Close the motor end of a robot arm, so that fingers and dust can't enter between its channel, its cover and the motor housing that comes out through the end. Taking the arm's underside and centre line as datum, the channel is 96 mm wide with walls 38 mm high, their outer top edges bevelled 6 mm across and 4 mm down, and has M3 threads at ±44 mm, 6 and 31 mm up; the cover above spans ±39 mm, its edges reach 65.5 mm up and its flat crown, ±32 mm wide, 67 mm. The motor housing fills ±30 mm from 7 to 64 mm up, is held elsewhere, and ends 10 mm beyond the channel; the piece carries no load but knocks, and 300 are needed a year.

The plate has to fill an odd outline round a housing that it must not push. I mill it from 6061 plate in two set-ups and anodise it to match its neighbours.

It is 10 mm thick, so its face ends flush with the motor housing and nothing stands out to catch. The outline follows the channel's flanks, steps in above the walls to ±39 mm, and follows the cover to its crown. That also closes the ends of the open slots between wall and cover.

The window clears the housing by 0.2 mm all round. The plate is held by its screws alone, but their 3.4 mm holes let it shift by the same 0.2 mm. It must therefore be centred with 0.15 mm shims between window and housing while the screws are tightened, and then doesn't strain the motor. The gap alone would stop fingers but not fine dust, so once the shims are out I have the 0.2 mm filled all round with soft neutral-cure silicone, wiped flush. It sets without pushing the housing, and must be cut with a thin blade before the plate comes off again. A strip of 2.8 mm remains above the window, enough for a part without load. The window's corners have a 3.4 mm radius, which an end mill leaves.

Four M3 screws sit in counterbores 3.3 mm deep, their heads below the surface.

The part in CadQuery (millimetres):

```python
"""Y head plate."""

import cadquery as cq

SIDES = (-1, 1)
CLEARANCE = {3: 3.4}
COUNTERBORE = {3: 6}
CUTTER_R = 3.2  # inside corners of milled outlines
POCKET_Z = 7
WALL_BEVEL = (6, 4)  # across and down, on top of each wall
CROWN_STEP = 1.5
DIE_R = 0.4
WINDOW_PLAY = 0.2  # filled with soft silicone against dust, once the plate is screwed on

width = 96
height = 67
wall_z = 38
cover = 39  # half widths, like crown
crown = 32
cover_z = (59, 65.5)  # bottom and top of the cover's edge
head_t = 10
plate_screw = (3, 12, 44, (6, 31))  # size, length, half spacing, heights
motor = (60, 64)  # width and top of the motor block


def head_room(size):
    return size + 0.3


def end_plate_outline():
    """Follows the body's flanks and the cover's top. A corner is (y, z, radius)."""
    out = width / 2
    neck_z = wall_z + (out - WALL_BEVEL[0] - cover) * WALL_BEVEL[1] / WALL_BEVEL[0]
    half = [(out, 0, DIE_R), (out, wall_z - WALL_BEVEL[1], DIE_R), (cover, neck_z, CUTTER_R), (cover, cover_z[1], DIE_R),
            (crown + CROWN_STEP, height - CROWN_STEP, CUTTER_R), (crown, height, DIE_R)]
    return half + [(-y, z, radius) for y, z, radius in reversed(half)]


outline = end_plate_outline()
plate = cq.Workplane("YZ").polyline([(y, z) for y, z, _ in outline]).close().extrude(head_t)
for y, z, radius in outline:
    plate = plate.edges(cq.selectors.NearestToPointSelector((head_t / 2, y, z))).fillet(radius)

wide, top = motor
window = (
    cq.Workplane("YZ")
    .center(0, (POCKET_Z + top) / 2)
    .rect(wide + 2 * WINDOW_PLAY, top - POCKET_Z + 2 * WINDOW_PLAY)
    .extrude(head_t)
    .edges("|X")
    .fillet(CUTTER_R + WINDOW_PLAY)
)
plate = plate.cut(window)

size, _, screw_y, heights = plate_screw
plate = (
    plate.copyWorkplane(cq.Workplane("ZY"))
    .pushPoints([(z, s * screw_y) for s in SIDES for z in heights])
    .cboreHole(CLEARANCE[size], COUNTERBORE[size], head_room(size))
)

result = plate
```
